Design the slider that passes the pull of a crank's rod to a spring, inside a robot's upper arm. Take the wrist pin's axis as the datum, with z toward the spring.

The slider runs dry in two bushes of 55 mm bore, end to end, 120 mm long together. Its stroke is 84 mm. Press fits may close the bores slightly. The pin is 20 mm in diameter and 50 mm long, and crosses the slider's axis. The rod's eye on it is 16 mm wide and 38 mm across, and the rod swings 16.6° each way. An M16 threaded rod leads up to the spring.

At the top of the stroke there is full-width room up to z = 31, and then a recess 36 mm across up to z = 43.

Pull: up to 14.1 kN along the axis, and up to 3.6 kN sideways. It never reverses. 0 to 45 °C, no lubrication. 200 a year.

A slider in round bushes is a turned part, and 7075-T6 keeps it light at this load. Hard anodising gives the dry bushes a hard surface to run on.

The diameter is 54.8 mm, since press fits close the bores and a slider of full size could seize. The body runs from 20 mm below the pin to 30 mm above it. A slot for the eye takes away part of the running surface, leaving about 2040 mm². The side force of 3.6 kN then presses with 1.8 MPa on average.

The slot is 17 mm wide, half a millimetre clear on each side of the eye, and open at the bottom and sides so that the rod can swing. The cheeks left are 18.9 mm thick. The pin is pressed into both and bears on 2 × 16.5 mm, at about 22 MPa.

A 34 mm boss rises into the recess above. It gives the M16 thread 21 mm of length without making the whole slider longer.

The model, in CadQuery:

```python
"""Crosshead."""

import cadquery as cq

PRESS = 0.025  # a hole is so much smaller in radius than the pin that is pressed into it

PIN_D = 20
EYE_D = 38
EYE_W = 16
EYE_PLAY = 0.5
CROSSHEAD = (55, 20, 30, 34, 42)  # diameter, below the pin, above it, boss diameter, boss top
CROSSHEAD_PLAY = 0.1  # in radius, before the bushes and the cylinder that holds them are pressed in and the crosshead is anodised
TIE_ROD = (16, 680)


def crosshead():
    """z along the arm from the wrist pin, which lies along y."""
    d, below, above, boss_d, top = CROSSHEAD
    r = d / 2 - CROSSHEAD_PLAY
    body = (
        cq.Workplane("XY", origin=(0, 0, -below))
        .circle(r)
        .extrude(below + above)
        .edges("%CIRCLE")
        .chamfer(1)
    )
    boss = (
        cq.Workplane("XY", origin=(0, 0, above))
        .circle(boss_d / 2)
        .extrude(top - above)
        .faces(">Z")
        .edges()
        .chamfer(1)
    )
    slot = cq.Workplane("XY", origin=(0, 0, EYE_D / 2 + 2)).box(
        2 * d, EYE_W + 2 * EYE_PLAY, 2 * d, centered=(True, True, False)
    ).translate((0, 0, -2 * d))
    tie_rod = cq.Workplane("XY", origin=(0, 0, EYE_D / 2)).circle(TIE_ROD[0] / 2).extrude(top)
    pin = cq.Workplane("XZ").circle(PIN_D / 2 - PRESS).extrude(d, both=True)
    return body.union(boss).cut(slot).cut(tie_rod).cut(pin)


result = crosshead()
```
